- Side plate of a small camera cradle that tilts 60° up and down on a robot car. This side runs on a plain pivot; a servo drives the other.
- Origin: the tilt axis.
- Pivot: a fixed brass journal, 4.7 across.
- Camera's face plate: its rear face lies 10.5 ahead of the axis. It is 3 thick and 53 high, centred 4 above the axis. Two upright slots, 10.25 × 3.25, stand 35 apart about that centre, with a 3.4 hole between them for an M3 × 8 screw from the front.
- The bracket's base lies 35.5 below the axis and must be cleared.
- Load: camera and cradle weigh 24 g. In a jam, up to 0.18 N m may pass through the face joint.
- Yearly need: 3,000. Pupils assemble it.

Weight hardly matters here; the joint to the face does. A jam tries to tip the side off the face. The tabs can't hold that, as they would slide out of their slots; the screw does, while the end of the plate's edge bears on the face 26.5 mm away. The screw sees 180 / 26.5 = 6.8 N. Its nut passes half of that to each side of the slot, where the acrylic is 2 × 3 mm: 3.4 / 6 = 0.6 N/mm² in shear, which acrylic takes. The part is flat, so it is laser-cut.

It follows the face's 53 mm height, which gives the screw that lever and lets the tabs stand far apart. It is 19 mm deep, leaving 6 mm of material behind the pivot hole. Its lower corners swing within 25 mm of the axis, well clear of the base.

The pivot hole is 5 mm, for 0.3 mm of play on the journal. An M3 nut sits in a T-slot between the tabs, behind 2 mm of acrylic. The slot is kept to 5.6 mm deep, just enough for the 5 mm of screw that enters, because it points toward the pivot; 2.9 mm of acrylic remains between the two. The rear corners are rounded to 2 mm.

The part in CadQuery (millimetres):

```python
"""Cradle idle side."""

import cadquery as cq

SHEET = 3  # extruded acrylic to ISO 7823-2, 2.85 to 3.15 thick
M3 = 3
SLOT_PLAY = 0.25
TAB, TAB_LEAD_IN = 10, 0.6
NUT_SLOT = (5.7, 2.6)  # takes an ISO 4032 M3 nut
CORNER = 2
BUSH_HOLE = 5
FACE, FACE_Y, FACE_Z, FACE_TAB_PITCH, FACE_NUT_WEB = (44, 53), -10.5, 4, 35, 2  # from the tilt axis
CRADLE_DEPTH, FACE_SCREW_REACH = 19, 5.6


def tab_outline(width, length):
    return cq.Workplane("XY").rect(length, width).extrude(SHEET).edges("|Z").chamfer(TAB_LEAD_IN)


def add_tabs_and_nut_slot(body, edge, tab, pitch, web, reach, nut=NUT_SLOT):
    """Two tabs stand out of an edge; between them a T-slot leads a screw to a trapped nut."""
    x, y = edge
    tabs = tab_outline(tab, 2 * (SHEET - SLOT_PLAY))
    screw_slot = cq.Workplane("XY").center(x, y).rect(2 * reach, M3 + SLOT_PLAY).extrude(SHEET)
    nut_slot = cq.Workplane("XY").center(x + web + nut[1] / 2, y).rect(nut[1], nut[0]).extrude(SHEET)
    return (
        body.union(tabs.translate((x, y - pitch / 2, 0)))
        .union(tabs.translate((x, y + pitch / 2, 0)))
        .cut(screw_slot)
        .cut(nut_slot)
    )


side = (
    cq.Workplane("XY")
    .center(FACE_Y + CRADLE_DEPTH / 2, FACE_Z)
    .rect(CRADLE_DEPTH, FACE[1])
    .extrude(SHEET)
    .edges("|Z and >X")
    .fillet(CORNER)
)
side = add_tabs_and_nut_slot(side, (FACE_Y, FACE_Z), TAB, FACE_TAB_PITCH, FACE_NUT_WEB, FACE_SCREW_REACH)
side = side.cut(cq.Workplane("XY").circle(BUSH_HOLE / 2).extrude(SHEET))

result = side
```
